Spilt paraffin drips into two pull-out trays under a heated work plate, and each must hold 0.3 L below any opening in it, at 50 to 75 °C, and be emptied and scraped by hand. With the datum on the sheet floor that the tray slides on, at the tray's centre and with y towards the user, side guides stand 145 mm apart with lips over the tray at z 26; drips fall from z 41 at x -49 and -6 (mirrored on the other side), y -44 and 5; a handle piece in front ends in two bosses at y 80, x ±50, z 18.1, with 2.4 mm bores for tapping screws; and a hot well hangs behind y -92. The travel is 180 mm forward and right out, and 4,000 are needed a year.

Wax has to come out with a scraper and nothing may leak, so the pan is drawn in one piece from 0.76 mm stainless steel. The corners are 8 mm, a third of the depth, and the 4 mm floor radius leaves no sharp corner for wax to cling in.

It is 144 mm wide outside, 0.5 mm clear of each guide. The wall is trimmed below the die's radius, so no flange catches on them. Trimming leaves the rim with square cut edges, which can cut the hand that empties the pan, so both are deburred and rounded by 0.3 mm. The height of 24.8 mm passes under the lips with 1.2 mm to spare, and the lips then keep a pulled-out pan from tipping.

Inside it is 142.5 x 158.5 x 24 mm, so all the drips land well within it. Two 3.4 mm holes in the front wall meet the handle's bosses, 6.7 mm below the rim. Up to their lower edge the pan holds 0.35 L.

The model, in CadQuery:

```python
"""Drawer pan, with the origin at its centre in the top of the rim, 24.76 above the sheet floor."""

import cadquery as cq

SIDES = (-1, 1)
BOTTOM = 20
FRAME_T = 1.9
FLOOR = BOTTOM + FRAME_T
M3_CLEAR = 3.4
PAN = dict(size=(142.5, 158.5, 24), corner=8, floor=4, t=0.76)
DRAWER_BOLT = (50, 40)
RIM_R = 0.3  # on both edges of the trimmed rim, which would otherwise cut a hand
PAN_Y = PAN["size"][1] / 2 + PAN["t"]


def pan_form(size, corner, floor, t, grown=0):
    """The punch that draws a pan; grown by t it is the hollow of the die."""
    return (
        cq.Workplane("XY")
        .rect(size[0] + 2 * grown, size[1] + 2 * grown)
        .extrude(-(size[2] + grown))
        .edges("|Z")
        .fillet(corner + grown)
        .faces("<Z")
        .edges()
        .fillet(floor + grown)
    )


def drawn(pan):
    return pan_form(**pan, grown=pan["t"]).cut(pan_form(**pan))


PAN_Z = FLOOR + PAN["t"] + PAN["size"][2]

holes = (
    cq.Workplane("XZ", origin=(0, PAN_Y, DRAWER_BOLT[1] - PAN_Z))
    .pushPoints([(s * DRAWER_BOLT[0], 0) for s in SIDES])
    .circle(M3_CLEAR / 2)
    .extrude(2)
)

result = drawn(PAN).faces(">Z").edges().fillet(RIM_R).cut(holes)
```
